Behind a welding robot's elbow is an opening for plugs and a motor. It needs a lid that a fitter can take off.
- Sealing face: flat, 186 × 130 mm with R44 corners and 12 mm wide all round. On it lies a rubber gasket, 2 mm thick, to be squeezed to 1.5.
- Threads from the centre: M4 at (0, ±59) and (±76, ±48).
- Screws: shoulder Ø5 × 6 mm that lands on the metal, head Ø9 × 4.
- The motor's end stands about 11 mm above the face near x = 50, and cables need 15 mm more over it.
- Spatter and grinding dust fall on it. It must not keep burning, and it carries no load but knocks.
- 1,500 a year.

At 1,500 a year a mould pays for a domed lid, and ABS of class V0 puts itself out after a spark. The wall is 3 mm throughout the dome.

The dome is 36 mm high, so 33 mm stay free inside, plus the gasket. That covers the motor's end and the cables. Its sides lean 16° and its top edge is rounded R20, so it leaves the mould easily and has no corner to catch a knock.

Each screw sits in a scallop with a 4.5 mm floor. With 1.5 mm of squeezed gasket that makes up the 6 mm shoulder exactly. The screw stops on metal, so no amount of tightening crushes the rubber or cracks the plastic. The scallops are 12 mm wide at the floor for the 9 mm heads, which end up below the top of the dome. The holes are 5.4 mm round the 5 mm shoulders.

The part in FreeCAD (millimetres):

```python
"""Elbow rear cover."""

import FreeCAD as App
import Part
from FreeCAD import Vector
import math


def grid(w, h, x=0, y=0):
    return [(x + a * w / 2, y + b * h / 2) for a, b in ((1, 1), (-1, 1), (-1, -1), (1, -1))]


def oblong(w, h, r, x=0, y=0):
    """An outline is a list of circles (x, y, r), anticlockwise, with a band drawn round them."""
    return [(*p, r) for p in grid(w - 2 * r, h - 2 * r, x, y)]


def grown(outline, by):
    return [(x, y, r + by) for x, y, r in outline]


COVER_SCREW = dict(long=6, hole=5.4)
GASKET = dict(squeezed=1.5)  # 40 Shore A
COVER_WALL, SCALLOP = 3, 6
REAR_COVER = dict(outline=oblong(186, 130, 44), high=36, draft=16, edge=20, screws=[(0, 59), (0, -59), *grid(152, 96)])
COVER_SEAT = COVER_SCREW["long"] - GASKET["squeezed"]  # the screws' shoulders land on the casting, and so set the squeeze


def band(outline, z):
    """The wire of an oblong outline at height z."""
    arcs = [Part.makeCircle(r, Vector(x, y, z), Vector(0, 0, 1), 90 * i, 90 * (i + 1)) for i, (x, y, r) in enumerate(outline)]
    edges = []
    for a, b in zip(arcs, arcs[1:] + arcs[:1]):
        edges += [a, Part.makeLine(a.valueAt(a.LastParameter), b.valueAt(b.FirstParameter))]
    return Part.Wire(edges)


def cover_form(cover, inset):
    """A cover's dome with a scallop at each screw: its outside, or with inset the room under it."""
    high = cover["high"] - inset
    outline = grown(cover["outline"], -inset)
    top = grown(outline, -high * math.tan(math.radians(cover["draft"])))
    form = Part.makeLoft([band(outline, 0), band(top, high)], True, True)
    form = form.makeFillet(cover["edge"] - inset, [e for e in form.Edges if e.CenterOfMass.z > high - 0.01])

    z0 = COVER_SEAT - 2 * inset
    deep = cover["high"] + 1 - z0
    r = SCALLOP + inset
    for x, y in cover["screws"]:
        form = form.cut(Part.makeCone(r, r + deep * math.tan(math.radians(1)), deep, Vector(x, y, z0)))
    return form


cover = REAR_COVER

shell = cover_form(cover, 0).cut(cover_form(cover, COVER_WALL))
for x, y in cover["screws"]:
    shell = shell.cut(Part.makeCylinder(COVER_SCREW["hole"] / 2, COVER_SEAT, Vector(x, y, 0)))

result = shell.removeSplitter()
Part.show(result)
```
